- Purpose: close the 1 mm seam between two aluminium links of a robot arm against dust and splashes while one turns on the other.
- Datum: the middle plane of the seam. Each link has a rebate whose floor lies 2.7 mm from it.
- Fixed side: rebate 111 mm across. Turning side: 111.6 mm. Inside both, the opening is 107 mm.
- A foam ring 2 mm thick lies on the fixed side's floor. It seals when squeezed by 25 to 40%, and pushes the new part against the turning floor.
- Motion: up to 180°/s, 360° either way, without lubricant.
- The joint warms in use, by up to 50 K.
- Needed: 1,600 a year.

The part slides dry on aluminium at about 0.17 m/s under light foam pressure. Acetal suits that, and a turned ring needs no mould.

The rebate floors are 5.4 mm apart. A height of 4.1 mm leaves 1.3 mm for the foam, which squeezes it by 35%. The ring reaches into both rebates, so it bridges the seam and can't come out.

Heat sets the diameter. Acetal grows more than aluminium, by about 0.0096 mm per kelvin on this diameter, or 0.48 mm at 50 K. The outside is 110.4 mm in the 111 mm rebate, so 0.6 mm is free and the ring doesn't jam. The bore is 107.4 mm, just outside the links' opening. Edges are broken by 0.2 mm, so that they don't scrape.

The part in CadQuery (millimetres):

```python
"""Gap ring 25. z = 0 is its face on the foam, 1.4 mm from the seam's middle plane on the fixed side; z points to the turning side."""

import cadquery as cq

EDGE = 0.2  # lead-in on turned edges
GAP_RING_H = 4.1
GAP_RING_GROWTH = 0.5  # room for the acetal ring to grow in its rebate when the joint is hot

flange_d = 105
mouth_d = flange_d + 2
bore, outside = mouth_d + 0.4, mouth_d + 3.9  # foam ring diameters

result = (
    cq.Workplane("XY")
    .circle((outside - GAP_RING_GROWTH) / 2)
    .circle(bore / 2)
    .extrude(GAP_RING_H)
    .faces("|Z")
    .edges()
    .chamfer(EDGE)
)
```
